- What it touches: cling film, which it must hold by gentle contact without marking or tearing it.
- What carries it: a polished steel tube, 10 mm outside and 312 mm long, covered from end to end. The sleeve may not creep or turn on it, and glue isn't wanted near food wrap.
- Where it lies: loose in a hollow of 6.7 mm radius along a lid, in which it must turn freely as film is drawn.
- Load: the roller's own weight, about 1.2 N.
- Kitchen air, 5 to 40 °C, lifted out by hand at each change of roll.
- 60,000 a year.

A soft skin holds film by contact, so the sleeve is a thermoplastic elastomer. It is a plain tube with one even wall, which can be extruded and cut to 312 mm with no mould.

The bore is 9.7 mm, 0.3 mm under the steel tube. That 3 per cent stretch holds it without glue, and compressed air lifts it enough to slide on.

The outside is 13 mm as extruded, with a wall of 1.65 mm. Stretched over the tube it grows to about 13.2 mm, a radius just under the hollow's 6.7 mm, so the roller lies on the bottom. With a larger radius than the hollow's it would ride on the hollow's edges instead.

CAD program (FreeCAD, mm):

```python
"""Roller sleeve."""

import FreeCAD as App
import Part
from FreeCAD import Vector

ROLLER_D = 13
ROLLER_LONG = 312
SLEEVE_BORE = 9.7  # blown on over the core with air

half = Part.makeCylinder(ROLLER_D / 2, ROLLER_LONG / 2).cut(
    Part.makeCylinder(SLEEVE_BORE / 2, ROLLER_LONG / 2)
)
result = half.fuse(half.mirror(Vector(0, 0, 0), Vector(0, 0, 1)))

Part.show(result)
```
